A connecting rod is wanted for a desktop robot arm, to carry a crank's motion to the tail of the forearm; crank and tail are both 39 mm long, and the pivots they turn on are 120 mm apart. At each end it turns on an M4 pin through two flanged ball bearings, 13 mm outside and 5 mm wide with flanges 15 mm by 1 mm, whose inner rings are clamped together between faces 10 mm apart. The rod pushes and pulls with up to 64 N if the arm is blocked, indoors, and any play or error of length shows at the tool; 100 a year are required.

Equal cranks stay parallel only if the rod's centres match the 120 mm between the pivots. I print it flat in PETG and ream both eyes in one jig, so the jig sets the distance and not the printer.

The body is 8 mm thick. With a 1 mm flange outside each face, the two bearings fill the 10 mm between the clamping faces. One flange has 0.4 mm of relief under it, so the inner rings meet first and the pin never loads the balls. The seats are 12.95 mm, a light press fit.

Each eye has ten sides and leaves 3 mm of wall beside the bearing. With the edges chamfered, the two walls have about 44 mm² between them, so 64 N makes 1.5 MPa. The straight shank is 7.5 mm wide. With a stiffness of 2 GPa it would buckle only at about 340 N.

CAD program (FreeCAD, mm):

```python
"""Drive rod."""

import math
import FreeCAD as App
import Part
from FreeCAD import Vector

LINK = 120                                  # between the eyes' centres, as between the pivots of crank and tail
LEAD = 0.4                                  # lead-in of seats and bores
BEARINGS = {    # bore, inner ring, outside, width, flange diameter, flange thickness
    "F686": (6, 8.2, 13, 5, 15, 1.1),
    "F624": (4, 6.9, 13, 5, 15, 1),
    "F626": (6, 9.5, 19, 6, 22, 1.5),
}
BEARING_D, BEARING_W, FLANGE_D, FLANGE_T = BEARINGS["F686"][2:]
PRESS = 0.05                                # interference of a bearing in its reamed seat
SEAT = BEARING_D - PRESS
EYE_DEPTH = BEARING_W - BEARINGS["F624"][5]
RELIEF = 0.4                                # under one flange of a pair, so that the pin never loads the balls
DRIVE_EYE_R = 10
EYE_SIDES = 10
ROD_T = 2 * EYE_DEPTH
ROD_W = 7.5
EDGE = 1.2


def bore(part, at, d, z0, z1, low=0, high=0):
    """A hole along Z at the given place, with lead-in chamfers at its low and high mouth."""
    x, y = at
    part = part.cut(Part.makeCylinder(d / 2, z1 - z0, Vector(x, y, z0)))
    if low:
        part = part.cut(Part.makeCone(d / 2 + low, d / 2, low, Vector(x, y, z0)))
    if high:
        part = part.cut(Part.makeCone(d / 2, d / 2 + high, high, Vector(x, y, z1 - high)))
    return part


def rims(part):
    """The outer edges of a piece's two end faces."""
    faces = [f for f in part.Faces if abs(abs(f.CenterOfMass.z) - ROD_T / 2) < 1e-6]
    return [e for f in faces for e in f.OuterWire.Edges]


def bearing_seat(part, at, z0, z1):
    """For two flanged bearings, at the given place."""
    part = bore(part, at, SEAT, z0, z1 - RELIEF, LEAD, LEAD)
    return bore(part, at, FLANGE_D + 0.2, z1 - RELIEF, z1)


path = [(0, 0), (LINK, 0)]
eye = DRIVE_EYE_R

part = Part.makeBox(LINK, ROD_W, ROD_T, Vector(0, -ROD_W / 2, -ROD_T / 2))
eyes = []
for x, y in path:
    angles = [2 * math.pi * i / EYE_SIDES for i in range(EYE_SIDES)]
    corners = [Vector(x + eye * math.cos(a), y + eye * math.sin(a), -ROD_T / 2) for a in angles]
    eyes.append(Part.Face(Part.makePolygon(corners + corners[:1])).extrude(Vector(0, 0, ROD_T)))
part = part.multiFuse(eyes).removeSplitter()
part = part.makeChamfer(EDGE, rims(part))
for end in path:
    part = bearing_seat(part, end, -ROD_T / 2, ROD_T / 2)

result = part
Part.show(result)
```
